Between a robot's shoulder reducer and its upper arm sits a flange that passes on the full drive torque, 1,029 N m at peak and about 3.7 kN m if the arm runs into its end stop. Heights are from the reducer carrier's face, on the joint's axis. The carrier has a 42 mm bore, six M10 threads on an 82 mm circle at 49, 90, 131, 229, 270 and 311°, two M5 threads on a 60 mm circle at 15 and 195°, and two 10 mm dowels on the 82 mm circle at 0 and 180°. The dowels and the M10 screws run on into the arm. The bearing's inner ring, of 100 mm bore, must be clamped. A lip seal for a 110 mm shaft lies from 4 to 12 mm up. The arm's face is at 14 mm, with a 110 mm pilot bore 3 mm deep. Grease lies behind the seal. Annual quantity: 60.

Torque should cross this joint by friction, with the dowels in reserve. Six M10 screws at 45 kN give 6 × 45 kN × 0.15 × 41 mm = 1,660 N m on each dry face. In a runaway the remaining 2 kN m puts about 25 kN on each dowel.

The flange is a plain disc, 110 mm across and 17 mm thick, turned from 42CrMo4 bar, then hardened and ground. One diameter does three jobs: its lower edge clamps the bearing ring, its middle is the seal's track, and its top 3 mm centre the arm. A 42 mm spigot centres it in the carrier.

The dowel holes are slots 1 mm longer than they are wide, along the radius, so that only the spigot centres. Two sunk M5 screws hold the flange on the carrier before the arm is fitted, so bearing and seal stay closed.

CAD program (CadQuery, mm):

```python
"""Shoulder flange. Its z runs toward the arm from the seat of the reducer's pin ring, 48 mm below the carrier's face."""

import math
import cadquery as cq

CLEARANCE = {5: 5.5, 10: 11}
COUNTERBORE = {5: 9.5}
PILOT_PLAY = 0.04
SLIP = 0.03
LEAD_IN = 0.5
BEARING_AT = 32
CASE_LIP = 4
FLANGE_PILOT, FLANGE_SPIGOT, FLANGE_REACH, KEEP_CIRCLE = 3, 42, 4, 60
bearing = (100, 140, 16)
seal = (110, 130, 8)
out_circle = 82
out_angles = (49, 90, 131, 229, 270, 311)
out_pin = (10, 15)
bearing_top = BEARING_AT + bearing[2]
case_top = bearing_top + CASE_LIP + seal[2]
link = case_top + 2
top = link + FLANGE_PILOT
DOWEL_FLOAT = 1


def ring(circle, angles):
    """Places on a bolt circle."""
    return [(circle / 2 * math.cos(math.radians(a)), circle / 2 * math.sin(math.radians(a))) for a in angles]


thick = top - bearing_top

# An output flange: it clamps the bearing's inner ring, and the lip seal runs on it.
# Sealant goes on its spigot and its screws; its faces stay dry, to grip.
spigot = (
    cq.Workplane("XY", origin=(0, 0, bearing_top - FLANGE_REACH))
    .circle((FLANGE_SPIGOT - PILOT_PLAY) / 2)
    .extrude(FLANGE_REACH)
    .faces("<Z").chamfer(LEAD_IN)
)
flange = (
    cq.Workplane("XY", origin=(0, 0, bearing_top))
    .circle(seal[0] / 2)
    .extrude(thick)
    .faces("<Z").chamfer(1)
    .faces(">Z").chamfer(LEAD_IN)
    .union(spigot)
)

flange = (
    flange.faces(">Z").workplane(origin=(0, 0, 0))
    .pushPoints(ring(out_circle, out_angles))
    .hole(CLEARANCE[10])
)

# The spigot centres a large output, so its dowels lie in short radial slots and bear only across them.
slot_width = out_pin[0] + SLIP
flange = (
    flange.faces(">Z").workplane(origin=(0, 0, 0))
    .pushPoints(ring(out_circle, (0, 180)))
    .slot2D(DOWEL_FLOAT + slot_width, slot_width)
    .cutThruAll()
)

flange = (
    flange.faces(">Z").workplane(origin=(0, 0, 0))
    .pushPoints(ring(KEEP_CIRCLE, (15, 195)))
    .cboreHole(CLEARANCE[5], COUNTERBORE[5], 6)
)

result = flange
```
